This is the floor of a six-rotor spraying drone's body, 200 a year, exposed to rain and spray; measure from the body's centre, with y forward and arms every 60 degrees from x. On top stand six arm blocks, 48 mm wide and ending at radius 194 except for their hinge lugs, which reach radius 206 and hang down just outside the plate's edge (M3 at radii 153 and 186, 19 mm either side), six M3 spacers at radius 101 between the arms, four M3 posts at (±48, ±28), and 1.5 mm side panels 147 mm long, 177 mm out; below, leg clamps take M4 screws at (±82, ±75) and (±82, ±105), grommets need 14 mm holes at (±18, −143) and 11 mm at (48, −112), and each folded arm's 19.8 mm keel swings 3.3 mm inside radius 194. Each arm pulls outward with 1.3 kN at peak thrust while the clamps hang 520 N on the plate.

The plate works mainly in tension, and it is large, so sheet price counts. I rout it from 3 mm phenolic laminate, which also insulates beneath the electronics. Across the outer screw pair of an arm about 69 mm of width remains, so 1.3 kN gives 6 MPa. Bending round the clamp screws is higher and must be load-tested.

The outline follows the arm blocks, with 3 mm corners. At each arm a notch 5 mm deep and 24 mm wide clears the keel by 1.7 mm inward and 2.1 mm on each side. Grooves 0.8 mm deep and 1.7 mm wide locate the panels and leave 2.2 mm of sheet under them. Four 4 mm holes drain water that gets in.

At the rear the plate runs on into a tongue, to y = −198, with a 70 by 7 mm slot and two 8 mm holes. All cuts are square to the sheet, and the grooves are on the upper face, so one clamping on a vacuum table does everything.

The part in CadQuery (millimetres):

```python
"""Bottom plate."""

import math
import cadquery as cq

CLEAR = {3: 3.4, 4: 4.5, 5: 5.5}  # clearance holes
ARMS = range(6)  # anticlockwise from +x; the front is +y
ARM_STEP = 60
BODY_R = 194
BODY_FLAT = 48
BODY_CORNER = 3
BOTTOM_T = 3
BODY_SIDE = BODY_R * math.cos(math.radians(30)) + BODY_FLAT / 2 * math.sin(math.radians(30))
SPACER_R = 101
PANEL_T, PANEL_L, PANEL_SET, PANEL_PLAY = 1.5, 147, 3, 0.2
GROOVE_DEPTH = 0.8  # the panels stand in grooves of both plates, bedded in silicone at foot and ends
TONGUE_Y, TONGUE_SLOT, TONGUE_SLOT_Y = -198, (70, 7), -187
TONGUE_EYE, TONGUE_EYE_D = (50, -186), 8
GROMMET_HOLE, LEAD_GROMMET_HOLE = 11, 14
BATTERY_LEADS = [(-18, -143), (18, -143)]
PUMP_LEAD = (48, -112)
DRAINS, DRAIN_D = [(-140, -50), (140, -50), (-140, 50), (140, 50)], 4
KEEL_NOTCH = 5  # room in the bottom plate's edge for a folded arm's keel
BLOCK_SCREWS = [(x - BODY_R, y) for x in (153, 186) for y in (-19, 19)]
LUG_GAP = 22
HOOP_Y = 90
HANGER_X = 92
CLAMP_SCREW = 15
SOCKET_STEP = 10  # the upper clamp's own screws stand so far inboard
HANGERS = [(x, y) for x in (-HANGER_X, HANGER_X) for y in (-HOOP_Y, HOOP_Y)]
POSTS = [(x, y) for x in (-48, 48) for y in (-28, 28)]


def polar(radius, angle):
    return radius * math.cos(math.radians(angle)), radius * math.sin(math.radians(angle))


def turned(point, angle):
    c, s = polar(1, angle)
    return point[0] * c - point[1] * s, point[0] * s + point[1] * c


BODY_OUTLINE = [turned((BODY_R, side * BODY_FLAT / 2), k * ARM_STEP) for k in ARMS for side in (-1, 1)]
TONGUE_X = (BODY_R + TONGUE_Y * math.sin(math.radians(ARM_STEP))) / math.cos(math.radians(ARM_STEP))
BODY_SCREWS = [turned((BODY_R + x, y), k * ARM_STEP) for k in ARMS for x, y in BLOCK_SCREWS]
SPACERS = [polar(SPACER_R, 30 + k * ARM_STEP) for k in ARMS]
CLAMP_SCREWS = [(x, y + side * CLAMP_SCREW) for x, y in HANGERS for side in (-1, 1)]
SOCKET_SCREWS = [(x - math.copysign(SOCKET_STEP, x), y) for x, y in CLAMP_SCREWS]

plate = (
    cq.Workplane("XY")
    .polyline([*BODY_OUTLINE[:9], (-TONGUE_X, TONGUE_Y), (TONGUE_X, TONGUE_Y), *BODY_OUTLINE[11:]])  # the rear arms' flats run on into the tongue
    .close()
    .extrude(-BOTTOM_T)
    .edges("|Z and (not <Y)")
    .fillet(BODY_CORNER)
    .edges("|Z and <Y")
    .fillet(10)
)

plate = (
    plate.pushPoints(BODY_SCREWS + SPACERS + POSTS)
    .hole(CLEAR[3])
    .pushPoints(SOCKET_SCREWS)
    .hole(CLEAR[4])
    .pushPoints(BATTERY_LEADS)
    .hole(LEAD_GROMMET_HOLE)
    .pushPoints([PUMP_LEAD])
    .hole(GROMMET_HOLE)
    .pushPoints(DRAINS)
    .hole(DRAIN_D)
    .pushPoints([(side * TONGUE_EYE[0], TONGUE_EYE[1]) for side in (-1, 1)])
    .hole(TONGUE_EYE_D)
    .pushPoints([(0, TONGUE_SLOT_Y)])
    .slot2D(*TONGUE_SLOT)
    .cutBlind(-BOTTOM_T)
)

notch = (
    cq.Workplane("XY", origin=(BODY_R, 0, 0))
    .box(2 * KEEL_NOTCH, LUG_GAP + 2, 3 * BOTTOM_T)
    .edges("|Z")
    .fillet(2)
)
for k in ARMS:
    plate = plate.cut(notch.rotate((0, 0, 0), (0, 0, 1), k * ARM_STEP))

panel_grooves = (
    cq.Workplane("XY")
    .polarArray(BODY_SIDE - PANEL_SET, 30, 360, len(ARMS))
    .slot2D(PANEL_L + PANEL_T + PANEL_PLAY, PANEL_T + PANEL_PLAY, 90)
    .extrude(-GROOVE_DEPTH)
)

result = plate.cut(panel_grooves)
```
